We need a cross member for the frame of a powered waste cart. It joins the two side rails, which are 50 mm high and stand 412 mm apart between their inner faces. Its top must be flush with theirs, because a cable tray 40 mm wide crosses it at the middle.

Measured from the middle of its top, a 20 mm guide pin for the bin stands 100 mm to the right. In a collision the bin pushes that pin with up to 1,500 N, in any level direction, 65 mm above the member. Spray from the wheels reaches it. Each cart has two, and we build 150 carts a year. Both are to be the same, although only one carries a pin.

The pin's push both bends and twists the member, so a closed section suits it. I use S235 box tube, 50 × 30 × 3 mm, sawn square to 412 mm and welded between the rails. It is as high as they are, so the top comes out flush.

With 1,500 N at 100 mm from the middle, the bending moment is 1,500 × 106 × 306 / 412 = 118 N m. Across the 30 mm side that gives about 31 MPa. The push acts 90 mm above the tube's axis; the twist of 1,500 × 90 mm, 135 N m, adds at most 18 MPa of shear. S235 yields at 235 MPa.

The welds close both ends. A 4 mm hole in the middle of the underside lets the air out when the frame is welded and heated for its coating, and lets water drain.

CAD program (FreeCAD, mm):

```python
"""Tie rail."""

import FreeCAD as App
import Part
from FreeCAD import Vector

RAIL_W, RAIL_H, RAIL_WALL, RAIL_RADIUS = 30, 50, 3, 6
RAIL_X = 221
VENT_HOLE = 4


def pierce(shape, normal, diameter, spots, depth):
    """Holes from the plane, along its normal."""
    holes = [Part.makeCylinder(diameter / 2, depth, spot, normal) for spot in spots]
    return shape.cut(holes)


def rounded_bar(length, width, height, radius):
    """Bar along x, centred on z = RAIL_H / 2, with its long edges rounded."""
    corner = Vector(-length / 2, -width / 2, (RAIL_H - height) / 2)
    bar = Part.makeBox(length, width, height, corner)
    long_edges = [e for e in bar.Edges if abs(e.Length - length) < 1e-6]
    return bar.makeFillet(radius, long_edges)


def box_tube(length):
    """Frame tube along x, standing on z = 0."""
    outer = rounded_bar(length, RAIL_W, RAIL_H, RAIL_RADIUS)
    inner = rounded_bar(length, RAIL_W - 2 * RAIL_WALL, RAIL_H - 2 * RAIL_WALL, RAIL_RADIUS - RAIL_WALL)
    return outer.cut(inner)


TIE_LENGTH = 2 * RAIL_X - RAIL_W

rail = box_tube(TIE_LENGTH)
rail = pierce(rail, Vector(0, 0, 1), VENT_HOLE, [Vector(0, 0, 0)], RAIL_WALL)

result = rail
Part.show(result)
```
